A short stainless mast on a cart carries five cameras and the end of a robot's cable conduit. Design the base that fixes it to the frame.

The mast is a 40 x 30 mm tube with 3 mm walls, wide side across the cart. It stands over the middle of a frame rail 40 mm wide. The rail's top has two M6 threads on its centreline, 37 mm to each side of the mast's middle, under a 2 mm sheet. Keep within the rail's width, because the sheet drops away behind it.

Cameras must hold their aim, so the base must not flex or work loose. When the arm drags the conduit, it pulls with up to 100 N, 205 mm above the base, mostly across the cart. Water and disinfectant splash here. One per machine, 50 a year.

The mast is stainless and will be welded on, so the base is the same 304, left bare. A plain rectangle is enough, laser-cut and tumbled.

It is 40 mm deep, the full width of the rail, for the widest stance that is supported. That leaves 5 mm in front of and behind the tube for the weld. Its length of 98 mm carries the screws at ±37 mm, with 12 mm between a screw's head and the tube.

The conduit's pull makes 100 N × 205 mm = 20.5 N m. Over the 74 mm between the screws that is 277 N. It bends the plate over the 17 mm from tube to screw: 4.7 N m on 40 x 6 mm, or 20 MPa. At 6 mm thick the plate is therefore stiff as well as strong, which the cameras need. The holes are 6.6 mm and the corners are rounded to 5 mm.

The part in CadQuery (millimetres):

```python
"""Mast foot, drawn where it sits in the cart: x across from the mast's middle, y toward the rear, z up from the floor.
The mast's middle is at y = 23, and the foot's underside, on the sheet, at z = 775."""

import cadquery as cq

CLEARANCE = {2: 2.4, 2.5: 2.9, 3: 3.4, 4: 4.5, 5: 5.5, 6: 6.6, 8: 9, 10: 11}  # ISO 273 medium

TUBE = 40
DECK = 775
MAST_Y = 23
MAST_FOOT = 6

foot = (
    cq.Workplane("XY", origin=(0, MAST_Y, DECK))
    .box(98, TUBE, MAST_FOOT, centered=(True, True, False))
    .edges("|Z")
    .fillet(5)
    .faces(">Z")
    .workplane(origin=(0, MAST_Y, DECK))
    .pushPoints([(-37, 0), (37, 0)])
    .hole(CLEARANCE[6])
)

result = foot
```
